We need the back wall of a blast cabinet, with sharp grit inside. Seen from behind, origin at the middle of the shell's lower edge, x right, y up, in mm. The shell is 860 wide. The roof ends at y = 585, falling forward at 21°, its sides folded down 25, with M5 every 129 from x = -387 to 387, 17 down the slope. Side panel, x = 430: M5 at y = 115, 255, 395, 535, 14 forward. Both are 1.2 thick, over tape squeezed to 1. At x = -430 door foam lands 6 to 21 forward. Hinge, M5: x = -412, y = 126, 268, 410, 552; 110 N sideways. Vent grommet for a 64 hole, covered inside: (-280, 470). Lamp, M5: (-80, 500), (240, 500). Earth screw, M5, on bare metal: (330, 45). Legs, M6: (±392.5, 25), (±392.5, 65). Floor, M6: x = 0, ±150, ±300, 14 forward; 590 N. 3,000 yearly.

Most of what this wall does happens at its edges: roof, side panel, door foam and floor all seat there. So it is one sheet of 1.2 mm DC01 steel, laser cut, with all four edges folded inward.

The roof comes down toward the front, so the top flange is bent by 111 degrees to lie flat under it. It is 30 mm wide; the others are 25, which covers the foam's 21 mm. The top and the edge under the side panel stand 2.2 mm inside the shell's outline, for 1.2 mm of sheet and 1 mm of tape.

The hinge screws sit 18 mm from the door edge, through the face and close to its fold, where the sheet is stiffest. M5 screws get 6 mm holes and M6 screws 7.5, since folded parts scatter. The panel is powder coated, but both faces are masked round the earth screw, because paint would insulate it.

The part in CadQuery (millimetres):

```python
"""Rear panel, seen from behind: x right, z outward, y up from the ground, so the shell's lower edge is at y = 820."""

from math import cos, radians, sin, tan
import cadquery as cq

SHEET, HEAVY = 1.2, 1.5
BEND = 2 * SHEET  # what a square bend takes off a panel's edge
FLANGE, TOP_FLANGE = 25, 30
CLEAR = {5: 6, 6: 7.5}  # clearance holes; M5 and M6 take up the scatter of the bends
LAP = 1
HALF_W, HALF_D = 430, 280
FLOOR_Z = 820
FRONT_Z = 1190
SLOPE = 21
VENT_AT = (-280, 1290)
VENT_D = 64
LEG_BOLT = 39
LEG_ROWS = (845, 885)
RIM_BOLT = 14
BARS_X = range(-300, 301, 150)
HINGE_ROWS = (946, 1088, 1230, 1372)
HINGE_X = HALF_W + 2
LAMP_Z = 1345
LAMP_X = -80
CLIP_HOLE = 25
LAMP_CLIPS = (LAMP_X - 160, LAMP_X + 160)


def roof_z(y):
    return FRONT_Z + (y + HALF_D) * tan(radians(SLOPE))


def setback(angle):
    """From the sharp corner on a blank's upper face to where the bend begins."""
    return BEND * tan(radians(angle / 2))


def box(x0, x1, y0, y1):
    return [(x0, y0), (x1, y0), (x1, y1), (x0, y1)]


def flange(a, b, angle, width, trim=(0, 0)):
    """A bend and the wall beyond it, `width` over all; its ends are cut back by `trim` at a and b."""
    a, b = cq.Vector(*a), cq.Vector(*b)
    half, flat = (a - b).Length / 2, width - setback(angle)
    edge = cq.Plane((a + b) * 0.5, a - b, cq.Vector(0, 0, 1))
    bend = (
        cq.Workplane(edge)
        .transformed(rotate=(90, 0, 0))
        .moveTo(0, -SHEET / 2)
        .rect(2 * half, SHEET)
        .revolve(angle, (0, -BEND), (-1, -BEND))
    )
    turn = radians(angle)
    wall = (
        cq.Workplane(edge)
        .transformed(rotate=(-angle, 0, 0), offset=(0, BEND * sin(turn), BEND * (cos(turn) - 1)))
        .polyline([(-half, 0), (half, 0), (half - trim[0], flat), (trim[1] - half, flat)])
        .close()
        .extrude(-SHEET)
    )
    return bend.union(wall)


def holes(plane, points, d, reach=8):
    """Cutters for holes at points of a plane."""
    return cq.Workplane(plane).pushPoints(points).circle(d / 2).extrude(reach, both=True)


def upright(x0, x1, top, angle):
    """The panel before its holes: flanged all round, the top flange under the roof, the side flanges mitred to the roof's."""
    a, b, c, d = outline = box(x0 + BEND, x1 - BEND, FLOOR_Z + BEND, top - (SHEET + LAP) / cos(radians(SLOPE)) - setback(angle))
    mitre = (FLANGE - BEND) * tan(radians(angle / 2))
    return (
        cq.Workplane("XY")
        .polyline(outline)
        .close()
        .extrude(-SHEET)
        .union(flange(a, b, 90, FLANGE))
        .union(flange(b, c, 90, FLANGE, trim=(0, mitre)))
        .union(flange(c, d, angle, TOP_FLANGE))
        .union(flange(d, a, 90, FLANGE, trim=(mitre, 0)))
    )


FACE = cq.Plane.named("XY")
ROOF = cq.Plane((0, roof_z(HALF_D), 0), (1, 0, 0), (0, cos(radians(SLOPE)), -sin(radians(SLOPE))))  # y down the slope from the rear edge
LEFT = cq.Plane.named("YZ", (HALF_W, 0, 0))
FLOOR = cq.Plane.named("XZ", (0, FLOOR_Z, 0))

leg_x = HALF_W + HEAVY - LEG_BOLT
hinge_bolts = [(20 - HINGE_X, z) for z in HINGE_ROWS]
lamp_bolts = [(-x, LAMP_Z - CLIP_HOLE) for x in LAMP_CLIPS]
earth_bolt = [(330, 865)]  # on a spot masked from the coat: takes the M5 rings of the user's earth wire outside, and of a static lead to the work or gun inside; the coated panels are not bonded

result = (
    upright(-HALF_W, HALF_W - SHEET - LAP, roof_z(HALF_D), 90 + SLOPE)
    .cut(holes(ROOF, [(x, 17) for x in range(-387, 388, 129)], CLEAR[5]))
    .cut(holes(LEFT, [(z, -14) for z in (935, 1075, 1215, 1355)], CLEAR[5]))
    .cut(holes(FACE, [(s * leg_x, z) for s in (-1, 1) for z in LEG_ROWS], CLEAR[6]))
    .cut(holes(FLOOR, [(x, -RIM_BOLT) for x in BARS_X], CLEAR[6]))  # one at the end of each crossbar
    .cut(holes(FACE, hinge_bolts + lamp_bolts + earth_bolt, CLEAR[5]))
    .cut(holes(FACE, [VENT_AT], VENT_D))
)
```
